- Joins a turning hub below to a head above, and carries a robot arm. It rises and turns.
- Datum: the hub's shoulder, z = 0, on the turning axis.
- Hub: spigot 121.46 across and 17 high; six M4 threads in its side at z = 8, at 15° and every 60° on.
- Head: shoulder at z = 424, spigot 121.46 across and 17 long pointing down; six M4 threads at z = 415, same angles.
- Outside: passes a fixed 130 mm hole and must not touch it. From stop to stop of the lift, the hole stays between z = 83 and z = 406.
- Inside: a motor and coiled cables need 120 mm clear between the spigots.
- Loads: 25 N m bending, 56 N m torsion. The arm's tip is 750 mm from the axis and must return within 0.1 mm.
- Indoor air with abrasive dust. Yearly need: 300.

The space between 120 and 130 mm leaves room for a thin tube only. Drawn 6061-T6 tube of 127 x 3.175 fits: bore 120.65, and 1.5 mm of air all round in the hole.

Stiffness matters more than strength. Under 25 N m the tube's ends tilt by 25,000 x 424 / (69,000 x 2.37 million) = 0.065 mrad, which is 0.05 mm at the arm's tip. That is steady for a given reach, so it can be taught out.

The tube is faced to 424 and bored to 121.5 for 20 mm at each end. Drawn bores are not round enough to centre the spigots. The seats are 3 mm deeper than the spigots, so the end faces always meet the shoulders.

Six 4.5 mm holes at each end take the M4 screws. Their button heads stand 2.2 mm out, more than the air in the hole, but the hole stops 5 mm short of the nearest. At 56 N m each carries about 150 N.

The model, in CadQuery:

```python
"""Column."""

import cadquery as cq

CLEARANCE = {3: 3.4, 4: 4.5, 5: 5.5, 6: 6.6, 8: 9}  # ISO 273, medium
LEAD_IN = 0.5
COLUMN_D, COLUMN_BORE, COLUMN_SEAT, COLUMN_SEAT_L = 127, 120.65, 121.5, 20  # tube 5 x 1/8 inch
COLUMN_FOOT, HEAD_LIP, HEAD_ABOVE = 28, 3, 455
COLUMN_L = HEAD_ABOVE - HEAD_LIP - COLUMN_FOOT
COLUMN_SCREW_IN, COLUMN_ANGLES = 9, (15, 75, 135, 195, 255, 315)

seats = (
    cq.Workplane("XY")
    .pushPoints([(0, 0)])
    .circle(COLUMN_SEAT / 2)
    .extrude(COLUMN_SEAT_L)
)

column = (
    cq.Workplane("XY")
    .circle(COLUMN_D / 2)
    .circle(COLUMN_BORE / 2)
    .extrude(COLUMN_L)
    .cut(seats)
    .cut(seats.translate((0, 0, COLUMN_L - COLUMN_SEAT_L)))
    .faces("<Z or >Z")
    .edges()
    .chamfer(LEAD_IN)
)

screws = (
    cq.Workplane("YZ")
    .pushPoints([(0, COLUMN_SCREW_IN - 1), (0, COLUMN_L - COLUMN_SCREW_IN)])
    .circle(CLEARANCE[4] / 2)
    .extrude(COLUMN_D / 2)
)
for angle in COLUMN_ANGLES:
    column = column.cut(screws.rotate((0, 0, 0), (0, 0, 1), angle))

result = column
```
